A small suction fan in a floor robot needs a floor to its spiral housing that also steadies its upright motor. The datum is the fan's axis at the motor's front face, y forward, in mm. The type 130 motor hangs below: 20.1 in diameter with flats 15.1 apart, and a nose of 6.15 x 1.7 on top; its tail rests in the chassis. The impeller, 46 in diameter, turns at some 12,000 rpm with its back at height 2.1. The cover has 1.2 walls with their foot at height 1, round a spiral that grows to 30 from the axis and a duct 60 wide that runs back to an arc of radius 88.25 about a point at y 48. Chassis posts with 2.1 pilots end at height 0 at (28.2, 19.2), (-31.8, 4) and (36.5, -10.5). A dust bin stands at y 31. The stalled motor twists with 6.4 mN·m. We build 200,000 a year.

One ABS moulding closes the housing and locates the motor, so a single piece centres the impeller.

The plate follows the cover's outline. It is 1 mm thick under the cover's walls and 1.5 mm inside them; the 0.5 mm step centres the cover with 0.1 mm of play (0.04 mm at the duct's slanted wall) and lengthens the leak path. The impeller turns 0.6 mm above it.

A hole of 6.25 mm centres the motor's nose. Below it a sleeve 10 mm deep surrounds the motor, 1.25 mm thick at the plate and about 1.0 mm at its mouth. It fits with 0.05 mm a side at the top and widens with draft toward its mouth. Its flats take the motor's twist, so the motor needs no screws: the chassis holds its tail and this plate its face.

Three ears reach the posts. Their holes are plain 2.9 mm, so one screw at each post can clamp cover and base together.

The model, in CadQuery:

```python
"""Fan base."""

from math import atan2, cos, degrees, radians, sin, tan
import cadquery as cq

WALL = 1.3
THIN = 1.2
DRAFT = 0.6
CLEAR_D = 2.9
EAR_D = 7
R_BODY = 90
MOTOR_D = 20.1
MOTOR_FLAT = 15.1
NOSE = (6.15, 1.7)
FAN_AT = (0, -48)
VOLUTE_R = 29.2
VOLUTE_STEP = 0.8
R_DUCT_END = 88.25
DUCT_W, DUCT_KNEE = 60, -24  # the duct's full width, and the y at which it reaches it
FAN_REBATE = 1
FAN_PLATE = 1.5
SLEEVE_H = 10
FAN_SCREWS = [(28.2, -28.8), (-31.8, -44), (36.5, -58.5)]


def lean(height, taper=DRAFT):
    return abs(height) * tan(radians(taper))


def ear(at, height, d=EAR_D, reach=4):
    """A screw ear with a neck that points at the fan's axis."""
    angle = degrees(atan2(-at[1], -at[0]))
    return (
        cq.Workplane("XY", origin=(*at, 0))
        .transformed(rotate=(0, 0, angle))
        .center(reach / 2, 0)
        .slot2D(reach + d, d)
        .extrude(height)
    )


def spiral(height, grow=0):
    """A four-centre spiral about the fan's axis that widens clockwise."""
    step, r = VOLUTE_STEP, VOLUTE_R + grow
    outline = cq.Workplane("XY").moveTo(step + r, -step)
    for i, (x, y) in enumerate([(step, -step), (step, step), (-step, step), (-step, -step)]):
        radius = r - 2 * i * step
        middle, end = radians(90 * i + 45), radians(90 * i + 90)
        outline = outline.threePointArc(
            (x + radius * cos(middle), y + radius * sin(middle)),
            (x + radius * cos(end), y + radius * sin(end)),
        )
    return outline.close().extrude(height)


def duct(height, grow=0):
    """From the spiral's mouth, and from a slanted wall on its other side, back past the arc where the duct ends."""
    left, right = -DUCT_W / 2 - grow, VOLUTE_R + VOLUTE_STEP + grow
    far, knee = -R_BODY - FAN_AT[1], DUCT_KNEE + lean(grow, 22.5)
    return (
        cq.Workplane("XY")
        .polyline([
            (left, far),
            (right, far),
            (right, -VOLUTE_STEP),
            (left - knee - VOLUTE_STEP, -VOLUTE_STEP),
            (left, knee),
        ])
        .close()
        .extrude(height)
    )


def volute(height, grow=0):
    end = cq.Workplane("XY").center(-FAN_AT[0], -FAN_AT[1]).circle(R_DUCT_END).extrude(height)
    return spiral(height, grow).union(duct(height, grow)).intersect(end)


FAN_EARS = [(x - FAN_AT[0], y - FAN_AT[1]) for x, y in FAN_SCREWS]


def motor(plane, grow=0):
    """The motor's outline with its two flats, narrowing away from the workplane."""
    flats = plane.rect(2 * MOTOR_D, MOTOR_FLAT + 2 * grow).extrude(SLEEVE_H, taper=DRAFT)
    return plane.circle(MOTOR_D / 2 + grow).extrude(SLEEVE_H, taper=DRAFT).intersect(flats)


def make_fan_base():
    base = volute(FAN_REBATE, THIN).union(volute(FAN_PLATE, -0.1))
    for at in FAN_EARS:
        base = base.union(ear(at, FAN_REBATE, reach=8))

    # The sleeve holds the motor by its flats
    base = base.union(motor(cq.Workplane("XY").workplane(invert=True), WALL))
    base = base.cut(motor(cq.Workplane("XY").workplane(offset=-SLEEVE_H), 0.05 + lean(SLEEVE_H)))

    # Nose hole with a lead-in chamfer at the mouth
    r, lead = (NOSE[0] + 0.1) / 2, 0.3
    nose = (
        cq.Workplane("XZ")
        .polyline([(0, 0), (r + lead, 0), (r, lead), (r, FAN_PLATE), (0, FAN_PLATE)])
        .close()
        .revolve(360, (0, 0), (0, 1))
    )
    screws = cq.Workplane("XY").pushPoints(FAN_EARS).circle(CLEAR_D / 2).extrude(FAN_REBATE)
    return base.cut(nose).cut(screws)


result = make_fan_base()
```
